At the end of a spraying drone's arm, a housing must carry a motor above, a spray lance below and a controller inside; heights are from the arm's axis and radii from the motor's. A 50 mm arm tube ends at 68 mm radius with an upright 6 mm pin at 80 mm, a 28 mm lance rises to 68 mm below with a level 6 mm pin at 89 mm below, and the motor's 125 mm flange sits 15 mm up on four M4 screws at 54 mm radius, at 50, 115, 245 and 310 degrees with the arm at 180. The controller hangs to 33 mm below within 36 mm radius, or 41 mm at the lugs on its top, needs cooling air from underneath, and shares the housing with an 8 mm hose that leaves beside the lance, while a 130 mm lid turns from 46 mm up. Loads are 180 N lift and 8 N m torque, in rain and spray; 4,500 yearly.

One moulding in PA6-GF30 can join the three directions and enclose the electronics. It is drawn upright, with a slide for the arm socket.

The drum is 130 mm across and steps down to a narrow neck round the lance, following what is inside. Its rim stops 42 mm up, 4 mm below the turning lid. Four ribbed posts with brass inserts carry the motor: 8 N m at 54 mm radius is 37 N on each screw.

The arm socket reaches to 120 mm radius, so the tube is held over 52 mm. Lift puts 180 × 0.12 = 22 N m on its mouth, where a collar thickens it. A slit and an M3 screw clamp the tube, and the cross pin stops it drawing out. Both tube seats are reamed, because draft would leave them loose.

Air enters by seven slots and seven small holes that face down, away from rain. Thin ribs brace the lance's socket.

The model, in build123d:

```python
"""Pod."""

import math
from functools import cache
from typing import NamedTuple
from build123d import *

PLAY = 0.3  # on the diameter of tube seats; drawn tube strays by 0.15 (EN 754-7)
DRAFT = 0.7  # on moulded walls
SLOPE = math.tan(math.radians(DRAFT))
RIB = 1.2
ARM_D = 50
LANCE_D = 28
M3_CLEAR, M4_CLEAR, M3_SEAT, INSERT_SEAT = 3.4, 4.5, 4, 5  # the seats are for brass inserts M3 and M4
CROSS_DRILLED = 6.2
ARM_PIN = 55
LANCE_PIN = 35
SOCKET_D, COLLAR_R = 54.6, 29  # outside of the arm's socket; the collar at its mouth
SLIT, LUG_HALF, LUG_R, LUG_OUT = 1.5, 6.5, 4, 2.6  # the last is from the socket's skin to the screw
SADDLE_T, SADDLE_SCREWS = 2.6, (8, -10)  # floor and screw heights of a brace's socket, which two other pods of the drone carry; this one has none
POD_R, POD_RIM = 65, 42
POD_SKIN = [(64.5, POD_RIM), (POD_R, 0), (64.8, -17), (63, -19), (62.9, -26), (60, -29), (50, -30), (47, -42), (42, -45), (39, -54), (35, -58), (26, -59), (22, -79), (19, -82), (17.4, -83), (17.2, -95), (16.6, -98)]
POD_ROOM = [(63.3, POD_RIM), (62.7, -16.6), (61.4, -18.3), (61.3, -25.3), (59.3, -27.4), (48.7, -28.5), (45.6, -41), (40.7, -44), (37.6, -53.1), (34.3, -56.5), (24.7, -57.5), (20.6, -78), (16.2, -78), (16, -64)]
POD_ROUND, STAY_ROUND = 1.2, 0.8
POD_STOP, POD_PIN, POD_SLIT, POD_COLLAR, POD_CLAMP, POD_SOCKET = 68, 80, 88, 92, 110, 120
POST_R, POSTS, POST_WAIST = 54, (50, 115, 245, 310), -8
LANCE_HOSE_R, LANCE_HOSE_D = 30, 8.4  # the hose leaves the pod's lowest step, and runs down beside the lance
BASE_Z = 15
LANCE_TOP = -68
LANCE_PINS = (-89, -302)
CUT = Mode.SUBTRACT
X, Y, Z = Vector(1, 0, 0), Vector(0, 1, 0), Vector(0, 0, 1)
FLIP, ACROSS = Rot(180, 0, 0), Rot(-90, 0, 0)


def polar(r, heading, z=0):
    return Vector(r * math.cos(math.radians(heading)), r * math.sin(math.radians(heading)), z)


def rod(d, start, end, mode=Mode.ADD):
    """A round feature from one point to another."""
    start, end = Vector(start), Vector(end)
    add(Solid.make_cylinder(d / 2, (end - start).length, Plane(start, z_dir=end - start)), mode=mode)


def block(x, y, z, mode=Mode.ADD):
    """A square feature between two bounds on each axis."""
    add(Solid.make_box(abs(x[1] - x[0]), abs(y[1] - y[0]), abs(z[1] - z[0]), Plane((min(x), min(y), min(z)))), mode=mode)


def turned(profile, at=Plane.XY, mode=Mode.ADD, edge=0):
    """Revolves (radius, height) points about the normal of a plane; edge rounds the knees between its two ends."""
    points = [at.from_local_coords((r, 0, z)) for r, z in profile]
    section = Face(Wire.make_polygon(points))
    if edge:
        knees = [b for a, b, c in zip(points[1:], points[2:], points[3:-1]) if (b - a).get_angle(c - b) > 20]
        section = section.fillet_2d(edge, [section.vertices().sort_by_distance(knee)[0] for knee in knees])
    revolve(section, Axis(at.origin, at.z_dir), mode=mode)


class Socket(NamedTuple):
    """A seat for a tube, along the normal of a plane; a narrower passage runs on from the stop to inner."""

    plane: Plane
    tube: float
    inner: float
    stop: float
    mouth: float


def socket_floor(r, inner, stop):
    """The passage, and the cone of the reamer's point on which the tube stops."""
    cone = stop - 1.2
    return ([(0, inner), (r - 2 - SLOPE * (cone - inner), inner)] if inner < cone else [(0, cone)]) + [(r - 2, cone), (r, stop)]


def cut_socket(socket):
    plane, tube_d, inner, stop, mouth = socket
    r = (tube_d + PLAY) / 2
    turned(socket_floor(r, inner, stop) + [(r, mouth - 0.6), (r + 0.6, mouth), (0, mouth)], plane, CUT)


def peg(d, root, tip, mode=Mode.ADD):
    """A round boss, d across at its tip and drafted toward its root."""
    axis = Vector(tip) - Vector(root)
    add(Solid.make_cone(d / 2 + SLOPE * axis.length, d / 2, axis.length, Plane(root, z_dir=axis)), mode=mode)


def rib(start, end, root, tip, thick=RIB):
    """An upright rib between two places in plan, this thick at its tip and drafted toward its root."""
    start, end = Vector(*start), Vector(*end)
    across, wide = Plane(start, x_dir=Vector(0, 0, 1).cross(end - start), z_dir=end - start), thick / 2 + SLOPE * abs(tip - root)
    section = Face(Wire.make_polygon([across.from_local_coords(p) for p in ((-wide, root), (wide, root), (thick / 2, tip), (-thick / 2, tip))]))
    return Solid.extrude(section, end - start)


def facets(headings, lean, r, z):
    """Faces that look toward these headings, leaning up by lean, through radius r at height z."""
    return [Plane(polar(r, h, z), z_dir=polar(math.cos(math.radians(lean)), h, math.sin(math.radians(lean)))) for h in headings]


def faceted(planes, low, high, inset=0.0):
    """The solid behind all these faces between two heights; inset gives the room inside a wall."""
    with BuildPart(mode=Mode.PRIVATE) as gem:
        block((-400, 400), (-400, 400), (low + inset, high - inset))
        for plane in planes:
            split(bisect_by=plane.offset(-inset), keep=Keep.BOTTOM)
    return gem.part


def four(heading):
    return [heading + 90 * k for k in range(4)]


class Drilled(NamedTuple):
    """A hole that goes in against the z of a place."""

    place: Location
    d: float
    depth: float


def drilled(point, outward, d, depth):
    return Drilled(Plane(point, z_dir=outward).location, d, depth)


def cut_holes(holes):
    add([place * Pos(0, 0, -depth) * Solid.make_cylinder(d / 2, depth + 0.5) for place, d, depth in holes], mode=CUT)


class Clamp(NamedTuple):
    """The seat lies in the middle of the screw, with x along the tube and z pointing away from it; the slit's ends are on x."""

    seat: Location
    slit: tuple


def clamp(tube, along, r, side, slit):
    """On a socket of outer radius r round the normal of a plane; side points to the lug."""
    return Clamp(Plane(tube.origin + tube.z_dir * along + side * (r + LUG_OUT), x_dir=tube.z_dir, z_dir=side).location, (slit[0] - along, slit[1] - along))


def add_clamps(clamps):
    lug = faceted(facets((90, 270), DRAFT, LUG_HALF, 0) + facets((0, 180), 3, LUG_R, 0) + facets((0, 180), 45, LUG_R / 2, LUG_R), -LUG_OUT - 1.7, LUG_R)
    add([seat * lug for seat, _ in clamps])
    add([seat * rib((start, 0), (end, 0), LUG_R + 1, -10, SLIT) for seat, (start, end) in clamps], mode=CUT)


def clamp_ends(seat):
    """The seat of a clamp's screw, and that of its insert."""
    return [seat * ACROSS * turn * Pos(0, 0, LUG_HALF) for turn in (Pos(), FLIP)]


def clamp_holes(clamps):
    return [Drilled(end, d, LUG_HALF) for seat, _ in clamps for end, d in zip(clamp_ends(seat), (M3_CLEAR, M3_SEAT))]


INWARD = Plane((0, 0, 0), z_dir=-X)  # along the arm, from the motor's axis
SADDLE_HOLES = [drilled((-POD_R - SADDLE_T, 0, z), -X, M4_CLEAR, SADDLE_T + 1) for z in SADDLE_SCREWS]
POD_BOTTOM = POD_SKIN[-1][1]
POD_SOCKETS = [Socket(INWARD, ARM_D, 50, POD_STOP, POD_SOCKET), Socket(-Plane.XY, LANCE_D, -POD_ROOM[-1][1], -LANCE_TOP, -POD_BOTTOM)]
POD_CLAMPS = [clamp(INWARD, POD_CLAMP, COLLAR_R - 0.4, -Z, (POD_SLIT, POD_SOCKET + 1))]
POD_VENT_R, POD_VENT_W = 54.5, 7.5  # the cooling air comes in from below
POD_VENTS = [(0, 14)] + [(s * h, 18) for s in (1, -1) for h in (25, 72, 94)]  # heading and length
POD_HOLES = [0, 90, -90, 112, -112, 158, -158]  # more of them in the lowest step


def pod_room():
    with BuildPart(mode=Mode.PRIVATE) as room:
        turned([(0, POD_RIM)] + POD_ROOM + [(0, POD_ROOM[-1][1])], edge=POD_ROUND)
    return room.part


@cache
def pod_form():
    in_the_wall = [(0, POD_RIM)] + [(r - 0.7, z + 0.7) for r, z in POD_SKIN] + [(0, POD_BOTTOM)]
    with BuildPart(mode=Mode.PRIVATE) as posts:  # for the motor
        for heading in POSTS:
            add(Rot(0, 0, heading) * rib((POST_R, 0), (POD_R + 2, 0), -32, BASE_Z - 2, 1.2))
            peg(8.6, polar(POST_R, heading, -32), polar(POST_R, heading, BASE_Z))
        turned(in_the_wall, mode=Mode.INTERSECT)
    with BuildPart(mode=Mode.PRIVATE) as stays:  # they brace the lance
        add([Rot(0, 0, heading) * rib((13, 0), (POST_R, 0), -80, -40, 1) for heading in four(45)])
        turned([(0, -80), (15, -80), (15, -64), (19, -40), (0, -40)], mode=CUT)
        turned(in_the_wall, mode=Mode.INTERSECT)
    with BuildPart(mode=Mode.PRIVATE) as pod:
        turned([(0, POD_RIM)] + POD_SKIN + [(0, POD_BOTTOM)], edge=POD_ROUND)
        turned([(0, 0), (SOCKET_D / 2, 0), (SOCKET_D / 2, POD_COLLAR - 2), (COLLAR_R, POD_COLLAR), (COLLAR_R, POD_SOCKET - 1), (COLLAR_R - 1, POD_SOCKET), (0, POD_SOCKET)], INWARD)
        add_clamps(POD_CLAMPS)
        add(pod_room(), mode=CUT)
        add(stays.part)
        fillet(pod.edges(Select.NEW).filter_by(GeomType.CIRCLE, reverse=True), STAY_ROUND)
        add(posts.part)
        for heading in POSTS:
            turned([(0, -32), (2.5, -32), (2.15, POST_WAIST), (INSERT_SEAT / 2, BASE_Z - 7), (INSERT_SEAT / 2, BASE_Z), (0, BASE_Z)], Plane(polar(POST_R, heading)), CUT)
        with BuildSketch(Plane.XY.offset(-32)):
            for heading, length in POD_VENTS:
                with PolarLocations(POD_VENT_R, 1, heading):
                    SlotOverall(length, POD_VENT_W, rotation=90)
        extrude(amount=6, mode=CUT)
        for heading, d in [(h, 6.5) for h in POD_HOLES] + [(180, LANCE_HOSE_D)]:
            rod(d, polar(LANCE_HOSE_R, heading, -60), polar(LANCE_HOSE_R, heading, -56), CUT)
    return pod.part


def pod_holes(saddle):
    holes = [drilled((-POD_PIN, 0, ARM_PIN / 2), Z, CROSS_DRILLED, ARM_PIN + 1), drilled((0, LANCE_PIN / 2, LANCE_PINS[0]), Y, CROSS_DRILLED, LANCE_PIN + 1)] + clamp_holes(POD_CLAMPS)
    return holes + [Drilled(Rot(0, 0, saddle.turn) * place, d, depth + 3) for place, d, depth in SADDLE_HOLES] if saddle else holes


saddle = None

with BuildPart() as piece:
    add(pod_form())
    for socket in POD_SOCKETS:
        cut_socket(socket)
    cut_holes(pod_holes(saddle))

result = piece.part
```
